A padded board, arched lengthwise, needs its right side closed, together with the right half of each end. The foam and plywood behind are 292.6 mm wide and about 785 mm long, with 28.3 mm corners. The plywood's underside is curved to a radius of 1,024.5 mm over the front 438 mm and straight over the rear 352 mm, and a 0.5 mm backing cloth covers it. A matching piece closes the left side and meets this one at the middle of both ends.

At the top it is sewn to a 3 mm piping, whose middle runs 29 mm above the plywood's underside; the seam needs 6 mm of cloth inside. At the bottom it must be fastened to the plywood from below. Legs and hands rub along it, and sweat runs down it. Production is 30,000 a year.

The band is a strip of 0.7 mm PVC leathercloth, which wipes clean and is easily sewn. It runs along the side, round two corners and to the middle of each end. There it is sewn to the left band over the whole height of the visible face, because bands that merely ended 0.4 mm apart would leave a slit about 30 mm high that lets sweat into the foam at each end. For this seam the face has a 6 mm flap at both ends, turned inwards and opened flat. The flap presses 0.7 mm into the foam, and the plywood's ends, cut square to its straight rear part, leave it just that room. The left band's designer is asked for the same flaps. The hems and the top allowances of the two bands stay 0.4 mm apart, so that they don't overlap in a lump; on the die the face is therefore 6.2 mm longer than they are at both ends.

In section it has three stretches. A 6 mm allowance turns inwards at the top for the seam. The visible face is about 30 mm high. Below, a 25 mm hem wraps under the plywood, wide enough for a row of staples with about 13 mm of cloth beyond them. Round each corner the hem's fold is 46 mm long but its edge only 6 mm, so the die must cut two V notches there, each 20 mm wide at the edge and 21 mm deep, which close as the hem is turned under; the model still lacks these notches.

It is cut on a steel-rule die, sewn, pulled down over the foam and stapled. Pulling on the hem also tightens the top of the cover.

CAD program (CadQuery, mm):

```python
"""Right band.

The board's plywood core lies on 4 mm straps on a spine, a 40 mm square tube with the same arch.
The origin is on the spine's middle, 24.5 mm below the plywood's underside, where the board is
drawn level; x points right, y to the rear and z up.
"""

import math
import cadquery as cq

TUBE = 40
STEEP, SLOPE = 43, 13  # rise at the low and at the high end
SPINE_R, ARC_FROM, SPINE_END = 1000, 50, 1150
ARC_TO = ARC_FROM + SPINE_R * math.radians(STEEP - SLOPE)
STRAP_T = 4
BOARD_AT, BOARD_FRONT, BOARD_REAR = 400, 262, 530
BOARD_W, BOARD_CORNER, BOARD_EDGE, PIPING_D = 300, 32, 7, 3
BACKING_T, CORE_T, PAD_T, COVER_T = 0.5, 9, 28, 0.7
WRAP, ALLOWANCE = 25, 6  # the hem under the core; the cloth inside the seam
BAND_JOINT = 0.4  # between the two bands' hems and top allowances, at the middle of each end
UNDERSIDE = TUBE / 2 + STRAP_T
CORE_LOW = UNDERSIDE + BACKING_T
PAD_LOW = CORE_LOW + CORE_T
BOARD_TOP = PAD_LOW + PAD_T + COVER_T
SEAM = BOARD_TOP - BOARD_EDGE - PIPING_D / 2
CORE_INSET = PIPING_D + COVER_T


def on_spine(station, height=0):
    """A place on the spine, with y along it and z square to it."""
    turned = math.degrees((min(max(station, ARC_FROM), ARC_TO) - ARC_FROM) / SPINE_R)
    return (
        cq.Location((0, 0, 0), (1, 0, 0), STEEP)
        * cq.Location((0, min(station, ARC_FROM), -SPINE_R))
        * cq.Location((0, 0, 0), (1, 0, 0), -turned)
        * cq.Location((0, max(station - ARC_TO, 0), SPINE_R + height))
    )


def on_board(station, height=0):
    return on_spine(BOARD_AT).inverse * on_spine(station, height)


def arch(low, high):
    """A wide band that follows the spine between two heights."""
    lower, upper = [
        [on_board(s, h).toTuple()[0][1:] for s in (ARC_FROM, BOARD_AT, ARC_TO, SPINE_END)]
        for h in (low, high)
    ]
    return (
        cq.Workplane("YZ")
        .moveTo(*lower[0])
        .threePointArc(lower[1], lower[2])
        .lineTo(*lower[3])
        .lineTo(*upper[3])
        .lineTo(*upper[2])
        .threePointArc(upper[1], upper[0])
        .close()
        .extrude(BOARD_W, both=True)
    )


def layer(low, high, inset):
    """A layer of the board, set in from its outline."""
    return (
        cq.Workplane("XY")
        .center(0, (BOARD_REAR - BOARD_FRONT) / 2)
        .box(BOARD_W - 2 * inset, BOARD_FRONT + BOARD_REAR - 2 * inset, BOARD_W)
        .edges("|Z")
        .fillet(BOARD_CORNER - inset)
        .intersect(arch(low, high))
    )


high = SEAM - COVER_T / 2
right_side = cq.Workplane("XY", origin=(BAND_JOINT / 2, 0, 0)).box(
    BOARD_W, 2 * (BOARD_FRONT + BOARD_REAR), BOARD_W, centered=(False, True, True)
)
band = (
    layer(UNDERSIDE - COVER_T, high, PIPING_D)
    .cut(layer(UNDERSIDE, high - COVER_T, CORE_INSET))
    .cut(layer(PAD_LOW, BOARD_TOP, PIPING_D + ALLOWANCE))
    .cut(layer(0, PAD_LOW, PIPING_D + WRAP))  # the hem wraps under the core
    .intersect(right_side)
)

# The faces meet and are sewn together at the middle of each end; the seam's flaps lie opened flat behind them
end_flaps = (
    layer(UNDERSIDE - COVER_T, high, PIPING_D)
    .cut(layer(0, BOARD_TOP, CORE_INSET + COVER_T))
    .intersect(
        cq.Workplane("XY").box(
            ALLOWANCE, 2 * (BOARD_FRONT + BOARD_REAR), BOARD_W, centered=(False, True, True)
        )
    )
)

result = band.union(end_flaps)
```
